The rear half of a small humanoid's forearm carries the hand's push, up to 170 N at 212 mm below the elbow axis, into a metal spigot. All heights are below that axis: the spigot runs from 46.5 to 106.5, is 32 wide and 20 deep with its long edges rounded to 6, has M3 threads 7 either side of the middle at 58, and a window 20 wide from 68.5 to 99.5. The front half meets this one on the arm's middle plane and offers screw bosses on the centre line at 76, 94 and 174, while a rubber ball centred at 212, with a 43 mm hollow that is straight from its mouth at 191 to 212 and half-round below, is bonded over the end of both; the robot falls now and then, and 400 are needed yearly.

This shell is structure. The hand's 170 N, turning about the spigot's upper end, presses on the lowest rib, at 104, with 170 x 165/57 = 490 N. So the material is PA6 with 30 % glass, moulded, with 2.5 mm walls.

Ribs at 67 and 104 and the end wall at the top bear on the spigot's flats. A third rib, at 86, lies over the window, which is as wide as the flat, so it only stiffens the shell. The lowest rib, nearly 2 mm thick, meets about 20 mm of flat: 13 MPa. Ribs keep the walls thin where a solid block would sink and warp.

Two M3 screws go into the spigot and hold the forearm on. Three tapping screws draw the halves together; the upper two pass through the spigot's window, between the ribs that bear on it. Ribs exactly 20 apart wouldn't clamp it: halves moulded 0.1 too deep would leave the spigot 0.2 of play, which is 0.6 at the hand. So this half's ribs, its end wall and the bosses of its M3 screws stop 9.95 from the middle plane, flush with each other, and the front half's ribs and end wall stop at 10: drawn together, they pinch the spigot by 0.05 across its whole flat. This half's mould is cut first to leave 0.2 of room at all these faces; once the first halves have taken up their moisture, which swells them, and are measured, it is deepened there until they pinch by that 0.05. The spigot's designer is asked to hold its depth of 20 within 0.02, which leaves 0.03 of the pinch for the scatter of the mouldings; a pair of halves from each batch is tried on a spigot 19.98 deep, which mustn't rock. All the screws enter from this half, which keeps the front clean.

The outside tapers from 61 to about 45 wide and ends in a 42.8 core for the ball. The tapered walls have 1° of draft from the middle plane, and a small flat at the tip takes the gate.

The part in CadQuery (millimetres):

```python
"""Forearm rear. z = 0 is the elbow axis and z points up, so the brief's heights are negative here; +y is the rear."""

import math
import cadquery as cq

FOREARM = 212
WALL, SEAM, DRAFT = 2.5, 0.3, 1  # covers; degrees on those that are moulded
CLEARANCE = 3.4  # for M3 and 2.9
HEADS = {"ISO7380 M3": 5.7, "TAPPING 2.9": 5.5}


def tan(degrees):
    return math.tan(math.radians(degrees))


def roof(ridge):
    """What lies above a ridge along x at that height, whose slopes have draft toward both ends of y."""
    low = ridge - 200 * tan(DRAFT)
    corners = [(-SEAM / 3, ridge), (SEAM / 3, ridge), (200, low), (200, low + 60), (-200, low + 60), (-200, low)]
    return cq.Workplane("YZ").polyline(corners).close().extrude(200, both=True)


def turned(profile, screws):
    """Revolves corners (diameter, height over the seat) about the axis of each screw."""
    places, seat, _, _ = screws
    solid = cq.Workplane("XY").polyline([(d / 2, h) for d, h in profile]).close().revolve(360, (0, 0), (0, 1)).val()
    return cq.Workplane("XY").newObject([solid.moved(cq.Location((x, seat, z))) for x, z in places])


def moulded_holes(screws):
    """Counterbores and clearance holes in a cover's bosses, drafted both ways from the seat."""
    _, _, grip, head = screws
    counterbore = HEADS[head] + 0.7
    wider = 2 * tan(0.6 * DRAFT)
    return turned([(0, 35), (counterbore + 35 * wider, 35), (counterbore, 0), (CLEARANCE, 0), (CLEARANCE, -1),
                   (CLEARANCE + (grip - 1) * wider, -grip), (0, -grip)], screws)


def posts(screws, d):
    """The drafted bosses of a moulded cover, long enough to be trimmed to its wall."""
    grip = screws[2]
    return turned([(0, 32), (d + 2 * (32 + grip) * tan(DRAFT), 32), (d, -grip), (0, -grip)], screws)


def section(z, x0, x1, y0, y1, n, mid):
    """The outline at height z: x0 to x1 wide at y = mid, y0 to y1 deep. n: 2 an ellipse, 3 full, 6 nearly square. Both halves lean in from mid by the draft."""
    x, half, slope, edges = (x0 + x1) / 2, (x1 - x0) / 2, tan(DRAFT), []
    for high in (y1 - mid, y0 - mid):
        fine = []
        for k in range(401):
            t = k * math.pi / 400
            rise = abs(math.sin(t)) ** (2 / n) if 0 < k < 400 else 0
            across = math.copysign(abs(math.cos(t)) ** (2 / n), math.cos(t))
            fine.append(cq.Vector(x + (half - slope * abs(high) * rise) * across, mid + high * rise, z))
        run = [0]
        for a, b in zip(fine, fine[1:]):
            run.append(run[-1] + (b - a).Length)
        points = [fine[0]]
        for k in range(1, 12):
            s = run[-1] * k / 12
            i = sum(r <= s for r in run) - 1
            points.append(fine[i] + (fine[i + 1] - fine[i]) * ((s - run[i]) / (run[i + 1] - run[i])))
        points.append(fine[-1])
        ways = [cq.Vector(-slope * abs(high), sign * high, 0).normalized() * (run[-1] / 12) for sign in (1, -1)]
        edges.append(cq.Edge.makeSpline(points, tangents=ways, parameters=list(range(13)), scale=False))
    return cq.Wire.assembleEdges(edges)


def even(rows, count):
    """Rows at even steps, on curves that pass through the given ones and never overshoot them."""
    steps = [math.hypot(b[0] - a[0], max(abs(v - u) for u, v in zip(a[1:5], b[1:5]))) for a, b in zip(rows, rows[1:])]
    rates = [[(v - u) / h for u, v in zip(a, b)] for a, b, h in zip(rows, rows[1:], steps)]
    slopes = [rates[0], *([2 * p * q / (p + q) if p * q > 0 else 0 for p, q in zip(a, b)] for a, b in zip(rates, rates[1:])), rates[-1]]
    out = []
    for i in range(count):
        s, k = i * sum(steps) / (count - 1), 0
        while k < len(steps) - 1 and s > steps[k]:
            s, k = s - steps[k], k + 1
        t, h = s / steps[k], steps[k]
        out.append([(1 + 2 * t) * (1 - t) ** 2 * a + t * (1 - t) ** 2 * h * p + t * t * (3 - 2 * t) * b + t * t * (t - 1) * h * q for a, b, p, q in zip(rows[k], rows[k + 1], slopes[k], slopes[k + 1])])
    return out


def body(rows, wall=0.0, count=12):
    """A smooth upright solid through rows (z, x0, x1, y0, y1, fullness, widest y). With wall: the room inside, which runs past the open ends."""
    if wall:
        last, inner = len(rows) - 1, []
        for k, r in enumerate(rows):
            before, after = rows[max(k - 1, 0)], rows[min(k + 1, last)]
            slopes = [(v - u) / (after[0] - before[0]) for u, v in zip(before, after)]
            z = r[0] - (k == 0) + (k == last)
            inner.append((z, *(r[i] + wall * math.hypot(1, slopes[i]) * (1 if i % 2 else -1) for i in range(1, 5)), *r[5:]))
        rows = inner
    return cq.Workplane(obj=cq.Solid.makeLoft([section(*r) for r in even(rows, count)]))


FORK_BAR = 16  # half width of the metal bar that the spigot hangs from
FOREARM_SPIGOT, FOREARM_TOP = (20, 60), -47  # the spigot's depth and length; the shell's top. 170 N at the hand presses with 490 N on the lowest rib and 320 N on the end wall
FOREARM_RIBS, FOREARM_RIB = (-67, -86, -104), 1.7  # heights, thickness at the seam; the first and the last bear on the spigot, the middle one lies over its window
FOREARM_HOLES = [(7, -58), (-7, -58)]
PINCH = 0.05  # by which this half's ribs, end wall and M3 bosses squeeze the spigot against the front half; the mould is cut first to leave 0.2 of room there
# patterns of screws: places (x, z), y where their heads bear, the thickness that they clamp, kind
FOREARM_SCREWS = (FOREARM_HOLES, FOREARM_SPIGOT[0] / 2 - PINCH + 4, 4, "ISO7380 M3")
FOREARM_TIES = ([(0, z) for z in (-76, -94, -174)], 3, 3, "TAPPING 2.9")  # draw both halves together, the upper two through the spigot's window
HAND_CUT = 21
HAND_CORE = 43
WRIST = HAND_CUT - FOREARM
FOREARM_ROWS = ((WRIST + 9, -22.6, 22.6, -22.6, 22.6, 2, 0), (-160, -23.4, 23.4, -23.4, 23.4, 2, 0), (-110, -27.5, 27.5, -26.5, 27.5, 2.1, 0), (-82, -29.6, 29.6, -25, 29.5, 2.2, 0),
                (-58, -30.5, 30.5, -18.5, 29.5, 2.4, 0), (FOREARM_TOP + 0.5, -27.5, 27.5, -15, 26, 2.6, 0))


def forearm_skin(wall):
    """A taper, the flared wrist with its seam, and the hand's core."""
    core = HAND_CORE - 0.2 - 2 * wall
    if wall:
        rings = [(43.6 - 2 * wall, 12), (47.5 - 2 * wall, 6), (47.5 - 2 * wall, 3)]
    else:
        rings = [(43.6, 12), (45.6, 9.4), (47.5, 8), (47.5, 5), (50, 1.4), (50, 0.6)]
    r = core / 2
    wrist = (
        cq.Workplane("XZ")
        .polyline([(0, WRIST + 12), *[(d / 2, WRIST + up) for d, up in rings], (r, WRIST), (r, -FOREARM)])
        .threePointArc((r * math.sqrt(0.5), -FOREARM - r * math.sqrt(0.5)), (0, -FOREARM - r))
        .close()
        .revolve(360, (0, 0), (0, 1))
    )
    return body(FOREARM_ROWS, wall).cut(roof(FOREARM_TOP - wall)).union(wrist)


def spigot_room():
    wide, (d, length) = FORK_BAR + 0.05, FOREARM_SPIGOT
    end, bottom = d / 2 - PINCH, FOREARM_TOP - length - 1
    wider = wide + (end + 1) * tan(0.6)
    return (
        cq.Workplane("XY", origin=(0, 0, bottom))
        .polyline([(-wider, -1), (wider, -1), (wide, end), (-wide, end)])
        .close()
        .extrude(-bottom)
    )


def rib(z):
    """A rib across the forearm, thicker toward the wall by its draft."""
    thin = FOREARM_RIB / 2
    thick = thin + 36 * tan(0.6)
    return cq.Workplane("YZ").polyline([(-1, z - thin), (35, z - thick), (35, z + thick), (-1, z + thin)]).close().extrude(40, both=True)


def rib_root(z):
    """The bevel on both sides of a rib where it meets the forearm's wall"""
    rows = even(FOREARM_ROWS, 400)

    def level(up, inset):
        _, x0, x1, y0, y1, *rest = min(rows, key=lambda row: abs(row[0] - z - up))
        return section(z + up, x0 + inset, x1 - inset, y0 + inset, y1 - inset, *rest)

    opening = cq.Solid.makeLoft([level(-2.7, WALL - 0.7), level(0, WALL + 2), level(2.7, WALL - 0.7)], True)
    return cq.Workplane("XY").box(80, 80, 5.2).translate((0, 0, z)).cut(cq.Workplane(obj=opening))


room = forearm_skin(WALL)
for z in FOREARM_RIBS:
    room = room.cut(rib(z)).cut(rib_root(z))

part = forearm_skin(0).cut(room).cut(spigot_room())

for boss in (posts(FOREARM_TIES, 8.8), posts(FOREARM_SCREWS, 9)):
    part = part.union(forearm_skin(WALL / 3).intersect(boss))

# a small flat at the tip takes the gate
tip = 0.3 - FOREARM - HAND_CORE / 2
part = part.intersect(cq.Workplane("XY", origin=(0, 0, tip)).box(80, 40, -tip, centered=(True, False, False)))

for screws in (FOREARM_TIES, FOREARM_SCREWS):
    part = part.cut(moulded_holes(screws))

result = part
```
